The lid of a water bottle needs a nozzle on which patients push a soft tube connector of 6 mm bore. It carries 5 L/min of moist oxygen at no more than 0.2 bar.

The lid is polypropylene. Its socket for the nozzle is a 7.2 mm hole, widened to 7.9 for the first 2 mm; the nozzle may reach 6.5 mm in from the socket's face. The joint must be tight and permanent, with no crevice-filling glue, as the bottle is washed often. The connector is pulled off daily, and the nozzle must not come with it. We make 40,000 bottles a year.

Polypropylene is hard to glue, but it welds well to itself, so the nozzle is injection moulded in the same plastic and joined by ultrasound.

The widened mouth suits a shear joint. A 7.8 mm collar drops into it and stands on the step. The horn then drives it 1.5 mm down into the 7.2 hole, and the 0.3 mm of overlap on each side melts into a tight ring. A pilot of about 7 mm ahead of the collar keeps it straight. A 10.8 mm flange ends the stroke on the socket's face and gives the horn something to press on.

Outside, the nozzle tapers from 7.4 to 6.3 mm over 11 mm, so a 6 mm connector starts with 5% of stretch and grips harder as it goes on. The bore is 3.6 mm, opening to 4 at the tip.

The part in OpenSCAD (millimetres):

```openscad
// Spout, as it stands before welding: z = 0 is the socket's face, and z points out of the socket.

$fn = 96;

// overlap a side, depth of the socket's widened mouth, and the horn's stroke; the spout is drawn standing on the joint's step, before that stroke
BITE = 0.3;
LEAD = 2;
SINK = 1.5;
SPOUT_D = 7.2;

// A round body from its half section [r, z].
module turned(points) {
    rotate_extrude() polygon(points);
}

// The half section of what is welded into a socket with a hole of radius r and its face at z: the pilot, and the collar that stands on the step.
function shear_plug(r, z, pilot) = [
    [r - 0.1, z - LEAD - pilot],
    [r - 0.03, z - LEAD],
    [r + BITE - 0.03, z - LEAD],
    [r + BITE, z + SINK]
];

module spout() {
    turned(concat(
        [[1.8, -LEAD - 3]],
        shear_plug(SPOUT_D / 2, 0, 3),
        [[5.4, SINK], [5.35, SINK + 1.5], [3.7, SINK + 1.5], [3.15, 14], [2, 14]]
    ));
}

spout();
```
